This part joins a wheel's gearmotor to the mower and carries the wheel's axle. All three wheels use it, so we need 4,500 a year.

Measure outward from the mounting face. The chassis has a 50.2 mm hole there, with four fixing holes on a 50 mm square. The gearhead, 42 mm across, meets the same face from inside. It has a pilot 23.9 mm across and 2 mm high, and four M4 threads on a 35 mm circle.

The 12 mm axle runs in two 12 × 24 × 6 bearings, at 2 to 8 and 18 to 24 mm, with a 12 × 22 × 5 lip seal outside them. The wheel's hub starts at 33 mm.

Allow for 150 N on the tyre at 42.5 mm, and 9 N m of drive torque. Mud and spray reach the outside; the chassis behind must stay dry.

The part must line up two bearings, seal at the face, the axle and the gearmotor's screws, and react 9 N m. At 4,500 a year I mould it in glass-filled nylon.

The outer bearing sees 150 × 37.5/16 = 352 N, or 2.4 MPa on its seat. Moulding alone would not align two seats, so the bore is cored small and then bored to 23.94 mm in one pass. Both bearings go in from the motor side, up to a shoulder at 24 mm, and the gearhead's pilot holds them there.

The plate is 64 mm square and 4.5 mm thick, with a 6 mm spigot that centres it in the hole. An O-ring groove in the face lies inside the four fixing screws, so those screws need no seals.

The gearmotor's long screws pass through four bosses to a face at 23 mm, clear of the wheel. Their holes open inside the O-ring, so each of these screws needs an M4 bonded seal, 7 mm across, under its head. Ribs 2.6 mm thick tie the housing to the plate's corners. The lip seal sits in the narrower end, which stops at 31 mm and leaves 2 mm to the hub.

The model, in CadQuery:

```python
"""Drive flange."""

import math
import cadquery as cq

DRAFT = 1
CORE_DRAFT = 0.6
PRESS_MOULDED, PRESS_BORED = 0.2, 0.06  # interference of seats in plastic
CLEAR = {2.9: 3.4, 3: 3.4, 3.5: 4, 4: 4.5, 4.2: 4.8, 5: 5.5, 6: 6.6}
PORT_D = 50
PORT_PITCH = 50
GEARHEAD_D = 42
GEARHEAD_PCD = 35
GEARHEAD_PILOT = 2
AXLE_BEARING = (12, 24, 6, 15.8)
COLLAR_L = 10
SEAL = (12, 22, 5)
INNER_BEARING_AT = GEARHEAD_PILOT
OUTER_BEARING_AT = INNER_BEARING_AT + AXLE_BEARING[2] + COLLAR_L
SEAL_AT, HOUSING_L, HOUSING_D = 25.5, 31, 31
FLANGE_SQUARE, FLANGE_T, FLANGE_SPIGOT, MOTOR_SCREW_AT = 64, 4.5, 6, 23
ORING_D, ORING_CORD, ORING_SQUEEZED, ORING_GROOVE_W = 52, 2, 1.5, 2.8


def tan(degrees):
    return math.tan(math.radians(degrees))


def turned(profile):
    """A profile (radius, z) revolved about the z axis."""
    return cq.Workplane("XZ").polyline(profile).close().revolve(360, (0, 0), (0, 1))


def oring_groove(face_z, into):
    middle, floor = (ORING_D + ORING_CORD) / 2, face_z + into * ORING_SQUEEZED
    return turned([
        (middle - ORING_GROOVE_W / 2, face_z),
        (middle + ORING_GROOVE_W / 2, face_z),
        (middle + ORING_GROOVE_W / 2 - 0.1, floor),
        (middle - ORING_GROOVE_W / 2 + 0.1, floor),
    ])


BEARING_SHOULDER = OUTER_BEARING_AT + AXLE_BEARING[2]
HOLE_RADIUS = PORT_PITCH / math.sqrt(2)
BOSS_L = MOTOR_SCREW_AT - FLANGE_T

seat, seal = (AXLE_BEARING[1] - PRESS_BORED) / 2, (SEAL[1] - PRESS_MOULDED) / 2

plate = (
    cq.Workplane("XY")
    .placeSketch(cq.Sketch().rect(FLANGE_SQUARE, FLANGE_SQUARE).vertices().fillet(7))
    .extrude(FLANGE_T, taper=2)
)

on_plate = cq.Workplane("XY", origin=(0, 0, FLANGE_T))
housing = turned([
    (0, FLANGE_T),
    (HOUSING_D / 2, FLANGE_T),
    (HOUSING_D / 2 - BOSS_L * tan(DRAFT), MOTOR_SCREW_AT),
    (HOUSING_D / 2 - 1.8, MOTOR_SCREW_AT),
    (HOUSING_D / 2 - 1.8 - (HOUSING_L - MOTOR_SCREW_AT) * tan(DRAFT), HOUSING_L),
    (0, HOUSING_L),
])
motor_bosses = (
    on_plate.polarArray(GEARHEAD_PCD / 2, 0, 360, 4)
    .circle(9 / 2 + BOSS_L * tan(DRAFT))
    .extrude(BOSS_L, taper=DRAFT)
)
ribs = (
    on_plate.polarArray(0.6 * HOLE_RADIUS, 45, 360, 4)
    .rect(0.4 * HOLE_RADIUS, 2.6)
    .extrude(9, taper=CORE_DRAFT)
)
spigot = turned([
    (GEARHEAD_D / 2 + 0.3, 0),
    (PORT_D / 2 - 0.1, 0),
    (PORT_D / 2 - 0.2, 1 - FLANGE_SPIGOT),
    (PORT_D / 2 - 1, -FLANGE_SPIGOT),
    (GEARHEAD_D / 2 + 0.6, -FLANGE_SPIGOT),
])

bore = turned([
    (0, 0),
    (seat + 0.5, 0),
    (seat, 0.5),
    (seat, BEARING_SHOULDER),
    (seal - 1, BEARING_SHOULDER),
    (seal - 1, SEAL_AT),
    (seal, SEAL_AT),
    (seal, HOUSING_L - 0.5),
    (seal + 0.5, HOUSING_L),
    (0, HOUSING_L),
])
motor_holes = (
    cq.Workplane("XY")
    .polarArray(GEARHEAD_PCD / 2, 0, 360, 4)
    .circle((CLEAR[4] + 0.3) / 2)
    .extrude(MOTOR_SCREW_AT, taper=CORE_DRAFT)
)
flange_holes = (
    cq.Workplane("XY")
    .rarray(PORT_PITCH, PORT_PITCH, 2, 2)
    .circle(CLEAR[4.2] / 2)
    .extrude(FLANGE_T)
)

result = (
    plate.union(housing)
    .union(motor_bosses)
    .union(ribs)
    .union(spigot)
    .cut(bore)
    .cut(motor_holes)
    .cut(flange_holes)
    .cut(oring_groove(0, 1))
)
```
